Pulling this shaft toward the crank clamps a reel's drag. The lever slides it 1.5 mm, the knob's setting up to 0.9 mm more; from the place given below it goes at most 0.75 mm toward the crank and 1.7 mm back. It never turns. Positions are from the middle of the spool, positive toward the crank, at mid-drag:

- palm plate socket, 8 mm bore, −32.9 to −26, with a slot for a 2.5 × 14 mm cross pin at −28.8;
- spool bearings, which slide on the shaft: 8 mm bore at −23.1 to −17.1, 6 mm bore at +2 to +7, the latter to be stopped at +7.6;
- disc springs on a 7 mm bore shim, pushed from −14.9, in a 15.4 mm bore;
- thrust bearing, 7 mm bore, −9.6 to −4.6;
- drag plate bearing, 5 mm bore, +14.2 to +18.2, then a 5.2 mm pinion bore;
- bush, 5 mm bore, +37.7 to +42.7;
- adjusting knob, M5 × 0.5, +55.2 to +63.2, closed beyond.

The pull reaches 607 N. The reel works in salt spray.

The bores it fits get smaller toward the crank, so the shaft steps down from 7.97 to 6.96, 5.97 and 4.97 mm, and the parts thread on from that end in order. Only the 8 mm bearing comes on from the tail, before the cross pin.

A 12 mm collar, 1.2 mm thick, pushes the springs. At 607 N its root shears at about 20 MPa. A circlip groove from +7.5 holds the spool's bearing when the springs relax.

The last 10 mm carry the M5 × 0.5 thread. Its root, 4.4 mm across, is the weakest section in tension: 607 N over 15 mm² is 40 MPa. The shaft ends at +62.5, short of the knob's closed end.

Bearings, bush and socket all slide on it, so I use 420 stainless, turned, hardened, ground on the journals and passivated. Even passivated, 420 pits in salt water, so the shaft goes in greased, and at each service it is rinsed in fresh water, dried and greased again.

The part in CadQuery (millimetres):

```python
"""Spool shaft."""

import cadquery as cq

CROSS_PIN_D = 2.5
THRUST_Z = -9.6
RIGHT_BEARING_Z = 2
DISCS = 5
DISC_H = 1.1
SQUEEZE = 0.5
SHIM_T, END_PLAY = 0.3, 0.1  # the shim is picked to leave the free spool this play
COLLAR_Z = THRUST_Z - DISCS * DISC_H + SQUEEZE - SHIM_T
CLIP_Z, CROSS_PIN_Z, SHAFT_END = RIGHT_BEARING_Z + 5 + SQUEEZE + END_PLAY, -28.8, 62.5
SPOOL_SHAFT = [(0, -31.2), (7, -31.2), (7.94, -30.5), (7.94, -24.3), (7.97, -24.3), (7.97, COLLAR_Z - 1.2), (12, COLLAR_Z - 1.2),
               (12, COLLAR_Z), (6.96, COLLAR_Z), (6.96, 0.3), (5.97, 0.3), (5.97, CLIP_Z - 0.1),
               (5.7, CLIP_Z - 0.1), (5.7, CLIP_Z + 0.7), (5.97, CLIP_Z + 0.7), (5.97, 12.5), (4.97, 13),
               (4.97, SHAFT_END - 0.4), (4.2, SHAFT_END), (0, SHAFT_END)]


shaft = (
    cq.Workplane("XZ")
    .polyline([(d / 2, z) for d, z in SPOOL_SHAFT])
    .close()
    .revolve(360, (0, 0, 0), (0, 1, 0))
)
cross_pin = (
    cq.Workplane("XZ", origin=(0, 0, CROSS_PIN_Z))
    .circle(CROSS_PIN_D / 2)
    .extrude(5, both=True)
)

result = shaft.cut(cross_pin)
```
